Our table-top robot tips forward when its loaded arm is stretched out: it lacks about 7.7 Nm. I need ballast inside the rear of the base that also takes the bench screws.

Measure from the inside of the rear wall, from the centre line, and up from the bench. The robot tips about a line 463 mm in front of that wall. Free room is 265 mm along the wall, 45 mm forward from it, and from 9 to 54 mm above the bench.

The ballast stands on a sheet-metal tab at 9 mm. M5 × 10 screws come up through 1.5 mm of sheet at ±25 mm and through 3 mm at ±60 mm, all 13.3 mm from the wall. Two M8 bench screws come up at ±100 mm, 17 mm from the wall, and pull about 30 N each in an emergency stop. Each passes through a rubber foot, 20 mm across and 9 mm high with a 9 mm hole, that is stuck under the ballast; these two feet carry the rear of the robot. The whole robot must stay light enough to carry. Dry rooms; 400 a year.

Weight works best far back, so the mass goes as close to the wall as the fold in the sheet allows. Centred 17 mm from it, the lever is 446 mm, and 7.7 Nm needs 7.7 / (9.81 × 0.446) = 1.8 kg. Aluminium filling the whole room would weigh only about 1.4 kg, so it is steel.

A flat bar of 40 × 30 mm, sawn to 255 mm, weighs 2.4 kg and gives 10.5 Nm. That leaves about 2.8 Nm in hand without making the robot much heavier to carry. A stock section needs no machining beyond the cut and the holes.

All six threads are in the underside, drilled and tapped in a jig. The four M5 threads are 10 mm deep, so the screws, which enter by 7 to 8.5 mm, never bottom. The two M8 threads are 20 mm deep, far more than 30 N asks, and take bench screws of varying length. Zinc plating keeps rust off.

The model, in CadQuery:

```python
"""Anchor bar. Stands on the two rear feet, through which it is screwed to the bench; standing free, it outweighs the stretched arm.

The origin is the middle of the bar's underside, 17 mm from the inside of the rear wall and 9 mm above the bench; +Y looks toward that wall.
"""

from math import cos, radians
import cadquery as cq

PITCH = {2: 0.4, 2.5: 0.45, 3: 0.5, 4: 0.7, 5: 0.8, 8: 1.25}
BASE_R = 270
APOTHEM = BASE_R * cos(radians(30))
SHEET = 1.5
BEND_R = 2
BEND_OUT = BEND_R + SHEET
TAB_SCREW_R = 219
TAB_SCREW_OFF = 60
BAR = (255, 30, 40)  # steel flat inside the rear wall: length, depth and height
BAR_Y = APOTHEM - BEND_OUT - BAR[1] / 2
BAR_SCREWS, BAR_TAP = [(side * 25, TAB_SCREW_R) for side in (1, -1)], 10
ANCHOR, ANCHOR_TAP, ANCHORS = 8, 20, [(side * 100, BAR_Y) for side in (1, -1)]  # threads for two screws from under the bench
TAB_SCREWS = [(side * TAB_SCREW_OFF, TAB_SCREW_R) for side in (1, -1)]


def blind_taps(d, depth, spots):
    """Tapped holes from z = 0 up, drilled three pitches deeper."""
    underside = cq.Workplane("XY", origin=(0, -BAR_Y, 0)).pushPoints(spots)
    threads = underside.circle(d / 2).extrude(depth)
    cores = underside.circle((d - PITCH[d]) / 2).extrude(depth + 3 * PITCH[d], combine=False)
    return threads.union(cores)


result = (
    cq.Workplane("XY")
    .box(*BAR, centered=(True, True, False))
    .cut(blind_taps(5, BAR_TAP, BAR_SCREWS + TAB_SCREWS))
    .cut(blind_taps(ANCHOR, ANCHOR_TAP, ANCHORS))
)
```
